Two of these turn a piston rod's pull into the closing of two gripper jaws. Datum: the pivot axis; inboard is toward the rod.
- Pivot: fixed 4 mm hardened pin across a slot 6.5 mm wide.
- Jaw: a 4.5 mm round pocket, open downward, moves 4.5 mm each way from above the pivot. The drive point is 12.3 mm up at mid-travel. The pocket's mouth is 10.3 mm up and its roof 14.5 mm.
- Rod: a 2.5 mm cross pin 13.7 mm inboard moves from 0.1 mm above the pivot to 10.7 mm below, and is 4.9 mm below at jaw mid-travel. It spans a 4.4 mm slot, shared with the opposite lever. The rod is 8 mm thick, and the slot's floor lies 4.6 mm below the pin's axis.
- Ceiling 4.5 mm up, with a window 5 mm wide for the arm. The floor is 8.5 mm down, then 11, 12 and 13.7 mm from 4, 6 and 6.8 mm inboard.
- Hardest load: 102 N from the rod pin, 148 N at the jaw, nearly closed.
- Greased, five million cycles, 4,000 a year.

Both levers share one rod slot, so the fork is 1.9 mm wide and set to one side, 0.15 mm off the middle. Two like parts then pass each other with 0.3 mm between them.

The jaw moves straight while the arm swings 21.5° each way, so the arm ends in a 4.46 mm ball that can tilt and slide in its pocket. Below it the neck is 2.6 mm thick and tapers out to 4.4 mm. At the thin end the load gives 138 N × 2.9 mm / 1.73 mm³ = 231 MPa.

Closing pushes the rod pin onto the lower prong, so that one is the deeper, 2.7 mm behind the slot. Its underside lies level when the jaws are closed, which uses the room above the floor.

I choose 420 stainless, milled from flat bar, with neck and ball turned, hardened to 50 HRC, then ground in bore and ball. The fork slot stays as milled, 2.6 mm wide.

CAD program (CadQuery, mm):

```python
"""Lever. Origin on the pivot; the ball tip stands on +Z and the fork points to -X."""

from math import sqrt
import cadquery as cq

LEAD_IN = 0.3
PIVOT_D = 4
RUN = 0.04
POCKET_D = 4.5
ARM, TIP_D, TIP_FLAT = 12.3, POCKET_D - RUN, 1.1
NECK_D, NECK_Z, NECK_R, CONE_D, SHOULDER_Z = 2.6, 9.4, 1, 4.4, 3.4
HUB_D, HUB_W, BOSS_D, WEB_W, WEB_END = 7, 6.3, 6.4, 4.7, 7.2
FORK_DROP, FORK_ROOT, FORK_END, FORK_BACK, FORK_TIP_H = 4.9, 12.6, 17.6, 3.7, 4.8
BELLY_X, BELLY_DROP, WAIST_X = 11.7, 9.7, 5.5  # the lower prong carries the grip: 2.7 deep behind the slot
FORK_W, FORK_GAP, FORK_PLAY, KNEE_R, FORK_TIP_R = 1.9, 0.3, 0.1, 4, 0.5
ROD_PIN_D = 2.5
FORK_SLOT_W = ROD_PIN_D + FORK_PLAY


def outline(corners):
    """A face through corners (x, y) or (x, y, radius)."""
    points = [c[:2] for c in corners]
    face = cq.Sketch().polygon(points + points[:1])
    for x, y, radius in (c for c in corners if len(c) == 3):
        face = face.reset().vertices(cq.selectors.NearestToPointSelector((x, y, 0))).fillet(radius)
    return face.reset()


STUB_Z = ARM + TIP_FLAT + LEAD_IN  # the upright arm before it is turned
LEVER_OUTLINE = [(-WEB_W / 2, STUB_Z), (-WEB_W / 2, SHOULDER_Z, KNEE_R), (-FORK_ROOT, FORK_BACK - FORK_DROP),
                 (-FORK_END, FORK_TIP_H / 2 - FORK_DROP, FORK_TIP_R), (-FORK_END, -FORK_TIP_H / 2 - FORK_DROP, FORK_TIP_R),
                 (-BELLY_X, -BELLY_DROP, KNEE_R), (-WAIST_X, -HUB_D / 2, KNEE_R),
                 (HUB_D / 2, -HUB_D / 2, HUB_D / 2), (HUB_D / 2, SHOULDER_Z / 3, HUB_D / 2), (WEB_W / 2, SHOULDER_Z, KNEE_R), (WEB_W / 2, STUB_Z)]


def tip_points(d):
    """(radius, z) from the shoulder up to a ball of diameter d: cone, neck, both ends of the blend, rim of the flat."""
    reach = d / 2 + NECK_R
    out = NECK_D / 2 + NECK_R
    drop = sqrt(reach**2 - out**2)
    share = d / 2 / reach
    return [(CONE_D / 2, SHOULDER_Z), (NECK_D / 2, NECK_Z), (NECK_D / 2, ARM - drop), (out * share, ARM - drop * share),
            (sqrt(d**2 / 4 - TIP_FLAT**2), ARM + TIP_FLAT)]


lever = cq.Workplane("XZ").placeSketch(outline(LEVER_OUTLINE)).extrude(WEB_W / 2, both=True)
lever = lever.cut(
    cq.Workplane("XY", origin=(0, 0, SHOULDER_Z)).rect(2 * FORK_END, 2 * WEB_W).extrude(STUB_Z)
)

# The fork lies to one side, so that two like levers pass each other in the rod head
for y in (FORK_GAP / 2 - WEB_W, FORK_GAP / 2 + FORK_W):
    lever = lever.cut(
        cq.Workplane("XY")
        .box(FORK_END, WEB_W, 2 * FORK_END, centered=(False, False, True))
        .translate((-WEB_END - FORK_END, y, 0))
    )
fork_mouth = cq.Workplane("XZ", origin=(-FORK_END, 0, -FORK_DROP))
slot = fork_mouth.slot2D(2 * (FORK_END - FORK_ROOT) + FORK_SLOT_W, FORK_SLOT_W).extrude(WEB_W, both=True)
lead_in = (
    cq.Workplane("XZ", origin=(-FORK_END, 0, -FORK_DROP))
    .polygon(4, FORK_SLOT_W + 2 * LEAD_IN)
    .extrude(WEB_W, both=True)
)
lever = lever.cut(slot).cut(lead_in)

# Hub and pivot bore
lever = (
    lever.union(cq.Workplane("XZ").circle(BOSS_D / 2).extrude(HUB_W / 2, both=True))
    .cut(cq.Workplane("XZ").circle((PIVOT_D + RUN) / 2).extrude(HUB_W, both=True))
    .faces("<Y or >Y")
    .edges(cq.selectors.RadiusNthSelector(0))
    .chamfer(LEAD_IN)
)

# Tapered neck and flat-topped ball
cone, neck, blend, ball, rim = tip_points(TIP_D)
tip = (
    cq.Workplane("XZ")
    .moveTo(0, SHOULDER_Z)
    .lineTo(*cone)
    .lineTo(*neck)
    .lineTo(*blend)
    .tangentArcPoint(ball, relative=False)
    .threePointArc((TIP_D / 2, ARM), rim)
    .lineTo(0, ARM + TIP_FLAT)
    .close()
    .revolve(360, (0, 0, 0), (0, 1, 0))
)

result = lever.union(tip)
```
